A small robot's forearm and rigid hand are one hollow link, split along its flat mid-plane. This is the half that takes the screw heads. Datum: elbow axis; x toward the fingertips, y toward the trunk, depth from the split.

- Mating half: same outline, with an 18 mm radius at the elbow, 34 mm width at the wrist, fingertips at x 87 and a thumb to x 79. It has a lip 1.2 mm high from x 33 on, and threads for 2.2 mm screws at (-13.9, 0) and (0, -13.9). Two tapered pegs at (32, ±7), 2.2 mm across at the split and 2.14 mm where they leave the lug, reach 6 mm deep into this half. The one at y -7 is a diamond, 1.6 mm wide along y.
- Servo inside: x -10 to 28, y ±10, depth 15.5. Its lug is 3 mm deep here, and the pegs pass through it. A 20 mm horn may come out on the axis.
- Elbow plates begin at depth 18.3.
- A flat 1.4 mm lead enters near (-12, 12) and runs on the +y flank.
- A soft band 2.7 mm wide sits round the wrist at x 30.
- Load: 50 g in the hand; 17 N at the fingertips if the elbow stalls.
- 20,000 yearly, for either hand.

The hand is a link as well as a cover. ABS suits both, can be cemented, and moulds the fingers in one shot. Walls are 2 mm.

- The outside lies at depth 17.7, so it turns 0.6 mm clear of the elbow plates. The fingers are slimmer, at 12.5 mm.
- Both screws sit at the elbow end, where the plates hide them later. Their 7 mm bosses just clear the servo's case.
- No screw would fit the fingers unseen, so from the wrist on this half has a rebate for the other half's lip, and the joint is cemented. The price is that the servo can't be reached again without breaking the shell.
- Two sockets take the pegs behind the servo's lug. With the collar round the case they carry the stall load into the shell. If they ended at depth 6.5, just past the pegs, their bosses would be solid from there on, 4.5 mm thick on a 2 mm wall, and would leave sink marks on the outside by the band. So the sockets run on to depth 15.5. Their mouths are 2.17 mm across, so that the pegs fit closely, and an even taper brings them to 1.91 mm at the floor. That leaves 1.0 mm of wall round the mouths and 1.3 mm at the floor.
- A 20.8 mm window on the axis suits the horn, which lies on this side in only one of the arms.
- A shallow wrist groove, 0.7 mm deep, keeps the band in place.

The model, in build123d:

```python
"""Forearm lid. Z is the depth from the split while it is drawn; it is mirrored at the end, so the finished half lies below Z = 0."""

import math
from functools import cache
from build123d import *

WALL = 2.0
RIB = 1.4
DRAFT, BOSS_DRAFT = 1.0, 0.6
SHUT_OFF = 4.0  # an opening's edge leans by this where the mould's halves shut on each other along it
LIP_HEIGHT, LIP_PLAY = 1.2, 0.15
BELOW_SEAM = -2.0  # skins run on this far past the seam, for the lip
PILOT_D, CLEAR_D, WELL_D = 1.7, 2.4, 4.5  # holes for 2.2 mm tapping screws: thread, shank, head
BOSS_D, WELL_BOSS_D, WELL_FLOOR, THREAD_GRIP = 4.2, 7.0, 2.0, 8.0
CABLE_NOTCH = 7.0
NOTCH_DEPTH = 2.4
NOTCH_NOSE = 1.25
GRIP_X, GRIP_GAP = 8.0, 1.1  # ribs pinch the leads against a servo's flank
SERVO_HEAD = 10.0
SERVO_HALF_WIDTH, SERVO_HALF_DEPTH, SERVO_CORNER = 10.0, 15.5, 4.0
LUG_X = 32.0
LUG_Y = 7.0
LUG_HALF = 3.0
WINDOW_D, SEAT_PLAY, COLLAR_HEIGHT, COLLAR_END = 20.8, 0.2, 2.8, 17.0
LUG_HOLES = [(LUG_X, LUG_Y), (LUG_X, -LUG_Y)]
LIMB_HALF = SERVO_HALF_DEPTH + 0.2 + WALL  # half the depth of a shell round a servo
PALM = [(0, 0, 18), (14, -47, -30), (47, -2, 15), (62, -9.6, 6), (62.5, 3.6, -6.9), (61, 16.5, 5.8), (53, 7.5, 15), (31, 47, -30), (14, 47, -30)]
FINGER = [(59, -9.8, 5.4), (70, -7, 5.4), (82, 0.2, 4.6), (66, 9, -12.8)]
THUMB = [(59, 16.3, 5.2), (74, 16.3, 5)]
FINGER_HALF, FINGER_EDGE, PALM_EDGE = 12.5, 3.0, 4.5
FOREARM_SCREWS = [(-13.9, 0), (0, -13.9)]  # under the elbow plates
FOREARM_NOTCH, FOREARM_PEG_D, FOREARM_PEG_END = (-12, 12), 2.2, 6.0
SOCKET_END = 15.5  # the pegs' sockets run on to the outer wall, so that their bosses leave no sink marks
DIAMOND_WIDTH, DIAMOND_R = 1.6, 0.5  # the second peg is relieved toward the first
BAND_X = 30.0
BAND_WIDTH = 2.7
BAND_DEPTH = 0.7


def contour(circles, inset=0.0, z=0.0):
    """The wire round an outline's circles at height z, drawn in by inset."""
    rounds = [(Vector(x, y, z), r - inset) for x, y, r in circles]
    if len(rounds) == 1:
        return Wire.make_circle(rounds[0][1], Plane(rounds[0][0]))
    normals = []
    for (a, ra), (b, rb) in zip(rounds, rounds[1:] + rounds[:1]):
        normals.append(math.atan2(b.Y - a.Y, b.X - a.X) - math.acos((ra - rb) / (b - a).length))
    spot = lambda k, angle: rounds[k][0] + Vector(math.cos(angle), math.sin(angle)) * rounds[k][1]
    edges = []
    for k, (start, end) in enumerate(zip(normals[-1:] + normals, normals)):
        sweep = (end - start) % math.tau - (math.tau if rounds[k][1] < 0 else 0)
        edges.append(Edge.make_three_point_arc(spot(k, start), spot(k, start + sweep / 2), spot(k, end)))
        edges.append(Edge.make_line(spot(k, end), spot((k + 1) % len(rounds), end)))
    return Wire(edges)


def oblong(width, height, r, x=0.0, y=0.0):
    """The outline of a rectangle with round corners."""
    return [(x + u * (width / 2 - r), y + v * (height / 2 - r), r) for u, v in ((-1, -1), (1, -1), (1, 1), (-1, 1))]


def slope(degrees):
    return math.tan(math.radians(degrees))


def pad(circles, root, tip, inset=0.0, draft=DRAFT, edge=0.0, size_at=None):
    """An outline raised from root to tip, narrowing by its draft; true to size at the root, or at size_at."""
    way, size_at = math.copysign(1, tip - root), root if size_at is None else size_at
    solid = Solid.make_loft([contour(circles, inset + (z - size_at) * way * slope(draft), z) for z in (root, tip)], ruled=True)
    return solid.fillet(edge, solid.faces().sort_by(Axis.Z)[-(way > 0)].edges()) if edge else solid


def post(x, y, d, root, tip, draft=BOSS_DRAFT):
    """A round boss or core pin of diameter d at its tip."""
    plane, length = Plane((x, y, tip), z_dir=(0, 0, root - tip)), abs(root - tip)
    return Solid.make_cone(d / 2, d / 2 + length * slope(draft), length, plane) if draft else Solid.make_cylinder(d / 2, length, plane)


def block(x=(-400, 400), y=(-400, 400), z=(-400, 400)):
    """A box between limits; open wherever none is given."""
    return Solid.make_box(max(x) - min(x), max(y) - min(y), max(z) - min(z), Plane((min(x), min(y), min(z))))


def rib(x, y, root, tip):
    """A drafted rib that fills the limits x and y at its root."""
    lean = abs(tip - root) * slope(BOSS_DRAFT)
    ends = [Wire.make_polygon([(min(x) + d, min(y) + d, z), (max(x) - d, min(y) + d, z), (max(x) - d, max(y) - d, z), (min(x) + d, max(y) - d, z)]) for d, z in ((0, root), (lean, tip))]
    return Solid.make_loft(ends, ruled=True)


def above(solid, z=0.0):
    return solid & block(z=(z, 400))


def half_shell(skin, rim=None, wall=WALL, rim_from=-400.0):
    """Half a housing from its skin, a function of the depth under the surface; beyond X = rim_from its rim is plain, a "lip" or a "rebate"."""
    with BuildPart() as shell:
        add(above(skin(0)))
        if rim == "lip":
            add(skin((wall + LIP_PLAY) / 2) & block((rim_from + 2 * LIP_PLAY, 400), z=(-LIP_HEIGHT, 0.5)))
        if rim == "rebate":
            add(skin((wall - LIP_PLAY) / 2) & block((rim_from, 400), z=(-1, LIP_HEIGHT + 2 * LIP_PLAY)), mode=Mode.SUBTRACT)
        add(skin(wall), mode=Mode.SUBTRACT)
    return shell.part


def inside(skin, first, *others):
    """Bosses and ribs, cut off where they have run well into the wall."""
    return (Compound(first.fuse(*others).solids()) if others else first) & skin(1.3)


def screw_boss(x, y, tip, well, draft=BOSS_DRAFT):
    """The boss of a tapping screw: wide on the side of its head, slim on the side of its thread."""
    return post(x, y, WELL_BOSS_D if well else BOSS_D, tip + 55, tip, draft)


def screw_well(x, y, tip):
    """The sunk hole for a tapping screw's head and shank."""
    return post(x, y, WELL_D, tip + 55, tip + WELL_FLOOR) + post(x, y, CLEAR_D, tip + WELL_FLOOR + 1, tip, 0)


def pilot(x, y, mouth, end):
    """The hole in which a tapping screw cuts its thread. It is true to size halfway along that thread, and its draft closes it toward the point."""
    return post(x, y, PILOT_D - 2 * (abs(end - mouth) - THREAD_GRIP / 2) * slope(BOSS_DRAFT), mouth, end)


def screw_hole(x, y, tip, well, depth=11.0):
    return screw_well(x, y, tip) if well else pilot(x, y, tip, tip + depth)


def cable_notch(outline, x, y, leads=1):
    """The leads' way through a seam, near (x, y); the wall ends in a round nose on each side of it."""
    wall, depth = contour(outline, WALL / 2), leads * NOTCH_DEPTH
    middle = wall.param_at_point(wall.closest_points((x, y, 0))[0])
    lean = lambda z: (depth - z) * slope(SHUT_OFF)
    end = lambda side, z: (middle + side * (CABLE_NOTCH / 2 + NOTCH_NOSE + lean(z)) / wall.length) % 1
    spot = lambda side, z, out=0: wall @ end(side, z) + (wall % end(side, z)).rotate(Axis.Z, 90) * out * (1.5 * WALL + 2 * lean(z)) + Vector(0, 0, z)
    gap = Solid.make_loft([Wire.make_polygon([spot(side, z, out) for side, out in ((-1, 1), (1, 1), (1, -1), (-1, -1))]) for z in (-3, depth)], ruled=True)
    return gap.cut(*(post(spot(side, 0).X, spot(side, 0).Y, 2 * (NOTCH_NOSE - 4 * slope(SHUT_OFF)), depth + 1, -4, SHUT_OFF) for side in (-1, 1)))


def lead_grips(*flanks):
    """Ribs that pinch the leads against a servo's flanks, and keep a joint's pull off the plugs."""
    return [rib((GRIP_X - RIB / 2, GRIP_X + RIB / 2), (flank * (SERVO_HALF_WIDTH + GRIP_GAP), flank * 22), LIMB_HALF, 2) for flank in flanks]


@cache
def servo_collar():
    """The low wall that locates a servo's case in a shell."""
    case = oblong(60, 2 * SERVO_HALF_WIDTH, SERVO_CORNER, 30 - SERVO_HEAD)
    low, high = LIMB_HALF - WALL - COLLAR_HEIGHT, LIMB_HALF + 1
    wall = pad(case, high, low, -SEAT_PLAY - RIB, BOSS_DRAFT, size_at=low) - pad(case, low - 1, high + 1, -SEAT_PLAY, BOSS_DRAFT, size_at=low)
    return wall & rib((-20, COLLAR_END), (-20, 20), high + 1, low - 1)


def horn_window(at=Location()):
    return at * post(0, 0, WINDOW_D, 30, LIMB_HALF - WALL - COLLAR_HEIGHT - 1, 0)


@cache
def palm_skin(depth):
    return pad(PALM, BELOW_SEAM - depth, LIMB_HALF - depth, depth, edge=PALM_EDGE - depth, size_at=0)


@cache
def forearm_skin(depth):
    fingers = [pad(outline, BELOW_SEAM - depth, FINGER_HALF - depth, depth, edge=FINGER_EDGE - depth, size_at=0) for outline in (FINGER, THUMB)]
    return palm_skin(depth).fuse(*fingers)


def wrist_groove():
    return rib((BAND_X - BAND_WIDTH / 2 - 0.3, BAND_X + BAND_WIDTH / 2 + 0.3), (-30, 30), LIMB_HALF + 1, -1) - palm_skin(BAND_DEPTH)


def forearm_pegs():
    """A round peg and a diamond one, so that both find the servo's lug however the holes' distance strays."""
    (x, y), (u, v) = LUG_HOLES
    long, short = FOREARM_PEG_D / 2 - DIAMOND_R, DIAMOND_WIDTH / 2 - DIAMOND_R
    diamond = [(u + long, v, DIAMOND_R), (u, v + short, DIAMOND_R), (u - long, v, DIAMOND_R), (u, v - short, DIAMOND_R)]
    return [pad(outline, LUG_HALF + 0.5, -FOREARM_PEG_END, draft=BOSS_DRAFT, edge=0.4, size_at=0) for outline in ([(x, y, FOREARM_PEG_D / 2)], diamond)]


wells = True

with BuildPart() as half:
    add(half_shell(forearm_skin, "rebate" if wells else "lip", rim_from=BAND_X + BAND_WIDTH))
    add(inside(palm_skin, servo_collar(), *lead_grips(1), *(screw_boss(x, y, 0, wells) for x, y in FOREARM_SCREWS)))
    add(inside(palm_skin, *(screw_boss(x, y, LUG_HALF, False) for x, y in LUG_HOLES)))
    if wells:  # the other half's pegs pass through the servo's lug into these sockets
        floor_d = FOREARM_PEG_D - 0.1 - 2 * (SOCKET_END - FOREARM_PEG_END - 0.5) * slope(BOSS_DRAFT)  # keeps them true to size just past the pegs' ends
        add([post(x, y, floor_d, LUG_HALF, SOCKET_END) for x, y in LUG_HOLES], mode=Mode.SUBTRACT)
    else:
        add(forearm_pegs())
    add([horn_window(), cable_notch(PALM, *FOREARM_NOTCH), *(screw_hole(x, y, 0, wells) for x, y in FOREARM_SCREWS)], mode=Mode.SUBTRACT)
    add(wrist_groove(), mode=Mode.SUBTRACT)
    if wells:
        mirror(about=Plane.XY, mode=Mode.REPLACE)

result = half.part
```
